- Main plate of a robot's hook head, 2,000 a year. Datum: wrist axis (0, 0).
- Wrist spacer above, 88 mm: four M6 on a 50 circle at 45°, 4 mm dowels at (±25, 0).
- Lifting axis at (126, -170). Hub below, 42 mm: two M6 13 mm either side along a 45° line, two 4 mm dowels 13 mm either side across it.
- Pillars above at (186.8, -109.2) and (65.2, -230.8), M6 from below; each one's clamp has an M6 12 mm further in y.
- Box 40 x 30 along the 45° line: M6 from above, 48 mm either side of the lifting axis.
- Box 30 x 50 from wrist toward lifting axis: M6 at 55, 75, 158 and 178 mm.
- Pillars pull up with 255 N together, the hub down. The wrist carries 10 kg at the lifting axis.
- People work beside it.

Everything bolts to one flat face or the other, so a plate will do: 6061-T6, laser cut, then drilled, tapped and reamed. The outline is a T. A round end covers the wrist spacer, a waist 36 mm wide runs under one box, and a wing of 224 x 50 carries pillars and hub.

The thickness is 8 mm, which gives the boxes' M6 screws up to 8 mm of thread. Between the pillars, 172 mm apart, the blank's weight bends the wing by 255 N x 172 / 4 = 11 N m. Across the dowel holes that is 24 MPa for the plate alone, before the box helps. Strength is ample; the boxes are there for stiffness.

The four dowels are pressed into 4 mm holes here, and the mating parts slip over them. Both edges of the outline are chamfered by 0.3 mm, because hands come near.

The model, in CadQuery:

```python
"""Head plate."""

import math
import cadquery as cq

BREAK = 0.3
CLEARANCE = {2.5: 2.9, 3: 3.4, 4: 4.5, 5: 5.5, 6: 6.6, 8: 9}
SMALL_SEAM_RADIUS = 44

DOWEL = (4, 8)
TOOL_BOLT_R = 25
HEAD_PLATE_T = 8
LIFT_AXIS, BEAM_ANGLE = (126, -170), 45
BRACE_ANGLE = math.degrees(math.atan2(LIFT_AXIS[1], LIFT_AXIS[0]))
WINGS, WAIST_W, WAIST_TAPER = (224, 50), 36, (45, 115)  # the head plate under beam and brace

HUB_BOLT_SPAN = 26
BEAM_BOLT_SPAN = 96
BRACE_BOLTS = (55, 75, 158, 178)
GIRDER_BOLT_HOLE = 6
PILLAR_SPAN = 172
CLAMP_FOOT_BOLT = 12  # behind the pillar

BEAM_PLACE = cq.Location((*LIFT_AXIS, 0), (0, 0, 1), BEAM_ANGLE)
BRACE_PLACE = cq.Location((0, 0, 0), (0, 0, 1), BRACE_ANGLE)


def spot(place, x, y=0):
    """The plate's x and y of a point that is given in the frame of beam or brace."""
    return (place * cq.Location((x, y, 0))).toTuple()[0][:2]


def ring(r, count, start=0):
    angles = [math.radians(start + k * 360 / count) for k in range(count)]
    return [(r * math.cos(angle), r * math.sin(angle)) for angle in angles]


PILLARS = [spot(BEAM_PLACE, side * PILLAR_SPAN / 2) for side in (-1, 1)]
CLAMP_FEET = [(x, y + CLAMP_FOOT_BOLT) for x, y in PILLARS]
GIRDER_BOLTS = [spot(BEAM_PLACE, side * BEAM_BOLT_SPAN / 2) for side in (-1, 1)] + [spot(BRACE_PLACE, x) for x in BRACE_BOLTS]
TOOL_BOLTS, SPACER_DOWELS = ring(TOOL_BOLT_R, 4, 45), ring(TOOL_BOLT_R, 2)
HUB_BOLTS = [spot(BEAM_PLACE, side * HUB_BOLT_SPAN / 2) for side in (-1, 1)]
HUB_DOWELS = [spot(BEAM_PLACE, 0, side * HUB_BOLT_SPAN / 2) for side in (-1, 1)]
PLATE_DOWELS = SPACER_DOWELS + HUB_DOWELS


def outline(*corners):
    """A polygon with rounded corners, each given as x, y and radius."""
    points = [(x, y) for x, y, _ in corners]
    sketch = cq.Sketch().polygon(points + points[:1])
    for x, y, radius in corners:
        sketch = sketch.reset().vertices(cq.selectors.NearestToPointSelector((x, y, 0))).fillet(radius)
    return sketch.reset()


def make_head_plate():
    r, (half_span, half_wing) = SMALL_SEAM_RADIUS, (size / 2 for size in WINGS)

    def flank(side):
        corners = [(*spot(BRACE_PLACE, x, side * y), radius) for x, y, radius in ((-r, r, r - 1), (WAIST_TAPER[0], r, r), (WAIST_TAPER[1], WAIST_W / 2, r))]
        corners += [(*spot(BEAM_PLACE, side * x, y), radius) for x, y, radius in ((WAIST_W / 2, half_wing, 30), (half_span, half_wing, 12), (half_span, -half_wing, 12))]
        return corners

    return (
        cq.Workplane("XY")
        .placeSketch(outline(*flank(-1), *reversed(flank(1))))
        .extrude(HEAD_PLATE_T)
        .faces("|Z")
        .edges()
        .chamfer(BREAK)
        .pushPoints(TOOL_BOLTS + PILLARS + CLAMP_FEET + HUB_BOLTS)
        .circle(CLEARANCE[6] / 2)
        .cutThruAll()
        .pushPoints(GIRDER_BOLTS)
        .circle(GIRDER_BOLT_HOLE / 2)
        .cutThruAll()
        .pushPoints(PLATE_DOWELS)
        .circle(DOWEL[0] / 2)
        .cutThruAll()
    )


result = make_head_plate()
```
